Where a servo's lead leaves its housing, something has to close the opening, protect the lead from the edge and keep a tug from reaching the solder joints. The lead is a flat ribbon of three cores, each 1.2 mm across. It passes through a 1 mm end wall that is split along the ribbon's plane, with an opening 5.4 mm wide and 2.8 mm high centred on the lead; a circuit board lies 2.4 mm above that centre inside. Engine vibration and an oily exhaust film reach it in a model aircraft, and 30,000 a year are fitted by hand before the housing closes.

Oil and vibration point to NBR, pressed in a mould with a slide for the lead's slot.

The split wall can do the clamping. I make the neck 3.2 mm high for an opening of 2.8 mm, so closing the housing squeezes it by an eighth. The slot is 3.6 mm wide but only 1 mm high, less than the 1.2 mm cores, so the rubber grips them even before that squeeze.

A flange of 6.8 × 3.8 mm, 0.8 mm thick, lies behind the wall and stops the grommet from being pulled out. It reaches 1.9 mm above the lead's centre, 0.5 mm short of the board. Outside, a boot of the same width and height runs out 2.5 mm and tapers, so the lead bends over rubber and not over the housing's edge. The neck is 1.05 mm long, just over the wall's thickness.

CAD program (build123d, mm):

```python
"""Grommet. Its origin is where the lead passes the outside of the end wall."""

from build123d import *

WALL = 1
LOWER_SEAM = 3.3
CORE_D = 1.2
NECK_W, NECK_H, FLANGE_W, FLANGE_H, FLANGE_T, BOOT_L = 5.4, 2.8, 6.8, 3.8, 0.8, 2.5
NECK_SQUEEZE, SLOT_H = 0.4, 1  # the closed case squeezes the grommet by an eighth, and the grommet the lead; it is drawn at its free size


def notch_outline(y, height=NECK_H):
    """The opening in the end wall, half on each side of its split at LOWER_SEAM; the neck has the same outline, only higher."""
    with BuildSketch(Plane.XZ.offset(-y)) as notch:
        with Locations((0, LOWER_SEAM)):
            Polygon((-NECK_W / 2, 0), (-NECK_W / 2 + 0.1, -height / 2), (NECK_W / 2 - 0.1, -height / 2), (NECK_W / 2, 0), (NECK_W / 2 - 0.1, height / 2), (-NECK_W / 2 + 0.1, height / 2), align=None)
    return notch.sketch


with BuildPart() as grommet:
    extrude(notch_outline(0, NECK_H + NECK_SQUEEZE).moved(Pos(0, 0, -LOWER_SEAM)), amount=WALL + 0.05)
    with BuildSketch(Plane.XZ.offset(WALL + 0.05)):
        RectangleRounded(FLANGE_W, FLANGE_H, 0.5)
    extrude(amount=FLANGE_T)
    with BuildSketch(Plane.XZ):
        RectangleRounded(FLANGE_W, FLANGE_H, 0.9)
    extrude(amount=-BOOT_L, taper=8)
    with BuildSketch(Plane.XZ):
        SlotOverall(3 * CORE_D, SLOT_H)
    extrude(amount=2 * BOOT_L, both=True, mode=Mode.SUBTRACT)

result = grommet.part
```
